A camera housing on a drone's nose is open at the top and needs a cover. The datum is the middle of the housing's rear edge, on its rim, with y forward.

What is there already:
- The housing is 62 mm wide and 71 mm long, with side walls 2 mm thick. Blocks 8 mm square surround M2.5 threads at (±27, 4) and (±27, 67).
- The camera's top is level with the rim. It is 44 mm wide and has M2.5 threads, 6 mm deep, at (±12, 53).
- A stay with a 3 mm foot stands on the cover there. Its screws are 10 mm long and need at least 5 mm of the camera's thread without touching bottom.

The cover should also keep the housing's long walls from bending inward. It is used outdoors in dry weather. Make 200 a year, matching the yellow housing in colour.

The stay's screws fix the thickness. Of 10 mm, 3 mm pass the foot and at least 5 mm must enter the camera, but never 6 mm. The cover can be between 1 and 2 mm; I take 1.6 mm, which puts 5.4 mm into the thread.

I print it in yellow PETG, which takes knocks and needs no mould for 200 a year. A flat top can lie on the printer's bed, so the ribs rise from it without supports and the visible face comes out smooth.

The ribs are 2 mm wide and 2 mm deep, one along each side. They stand 0.3 mm inside the walls: a wall pressed inward meets its rib. Each is 54 mm long and stops 0.5 mm short of the corner blocks. They also centre the cover while its screws are started.

Six plain 2.9 mm holes take the M2.5 screws, four into the housing and two into the camera. The top edge has a 0.4 mm chamfer.

The part in CadQuery (millimetres):

```python
"""Payload lid."""

import cadquery as cq

M25_CLEAR = 2.9
PLAY = 0.3  # each side, where printed pieces fit
NOSE_Y = 43.5
CASE_W = 62
CASE_FROM = NOSE_Y + 0.5
CASE_TO = 115
CASE_WALL = 2
CASE_LID = 1.6
CASE_SCREWS = [(x, y) for x in (-27, 27) for y in (CASE_FROM + 4, CASE_TO - 4)]
CAMERA_SCREWS = [(-12, CASE_TO - 18), (12, CASE_TO - 18)]


def make_payload_lid():
    length = CASE_TO - CASE_FROM
    lid = (
        cq.Workplane("XY")
        .center(0, length / 2)
        .rect(CASE_W, length)
        .extrude(CASE_LID)
        .edges("|Z")
        .edges("<Y")
        .fillet(2)
        .faces(">Z")
        .edges()
        .chamfer(0.4)
    )
    ribs = (  # ribs that enter the case
        cq.Workplane("XY", origin=(0, 0, -2))
        .pushPoints([(s * (CASE_W / 2 - CASE_WALL - PLAY - 1), length / 2) for s in (-1, 1)])
        .box(2, length - 17, 2, centered=(True, True, False))
        .faces("<Z")
        .edges()
        .chamfer(0.5)
    )
    return (
        lid.union(ribs)
        .faces(">Z")
        .workplane(origin=(0, 0, 0))
        .pushPoints([(x, y - CASE_FROM) for x, y in CASE_SCREWS + CAMERA_SCREWS])
        .hole(M25_CLEAR)
    )


result = make_payload_lid()
```
